- Inside a drone's nylon hull, this part takes the four M4 screws that hold a landing leg's root from below.
- Datum: centre of a 32 mm boss of that root, which comes up through the hull's 2 mm wall.
- Screws at (4, ±19.5) and (-24, ±7) mm, x outboard. They stand 5 mm above the wall.
- It lies in a flat-bottomed pocket that tapers inboard, 60 mm long and 49 mm wide.
- Two structural frames rest on it, 5 mm above the wall.
- In a 3 g landing the two inboard screws pull with about 215 N each.
- The screws must be tightened from outside, with nobody holding a nut.
- 1,000 a year.

Loose nuts would need a spanner inside a closed hull, and would press on small spots of nylon. A single tapped plate solves both.

- Aluminium 6061, cut by laser from 5 mm sheet. The thickness fills the space under the frames and gives each M4 screw seven turns.
- The outline follows the pocket with 0.5 mm to spare all round, 59 x 48 mm, so the plate cannot turn and the load spreads over the whole pad.
- A 32.3 mm hole clears the root's boss.
- The four threads are drilled and tapped in a jig after cutting, because a laser-cut edge is too rough for a thread.

The part in FreeCAD (millimetres):

```python
"""Backing plate."""

import math

import FreeCAD as App
import Part
from FreeCAD import Vector

GLUE = 0.15
ROOT_PLAN = [(21, -14), (21, 14), (10, 25), (-2, 25), (-40, 6), (-40, -6), (-2, -25), (10, -25)]
ROOT_BOSS = (32, 13)
ROOT_SCREWS = [(4, -19.5), (4, 19.5), (-24, -7), (-24, 7)]
BACKING_T = 5


def root_plan(grow=0):
    radius = 5
    points = [Vector(x, y, 0) for x, y in ROOT_PLAN]
    arcs = []
    for i, corner in enumerate(points):
        back = (points[i - 1] - corner).normalize()
        ahead = (points[(i + 1) % len(points)] - corner).normalize()
        inward = (back + ahead).normalize()
        half = back.getAngle(ahead) / 2
        tangent = radius / math.tan(half)
        middle = corner + inward * (radius / math.sin(half) - radius)
        arcs.append((corner + back * tangent, middle, corner + ahead * tangent))

    edges = []
    for i, (start, middle, end) in enumerate(arcs):
        edges.append(Part.Arc(start, middle, end).toShape())
        edges.append(Part.LineSegment(end, arcs[(i + 1) % len(arcs)][0]).toShape())
    face = Part.Face(Part.Wire(edges))
    if grow:
        face = face.makeOffset2D(grow)
    return face


plate = root_plan(-1).extrude(Vector(0, 0, BACKING_T))
holes = [Part.makeCylinder(ROOT_BOSS[0] / 2 + GLUE, BACKING_T + 2, Vector(0, 0, -1))]
for x, y in ROOT_SCREWS:
    holes.append(Part.makeCylinder(4 / 2, BACKING_T + 2, Vector(x, y, -1)))

result = plate.cut(holes)
Part.show(result)
```
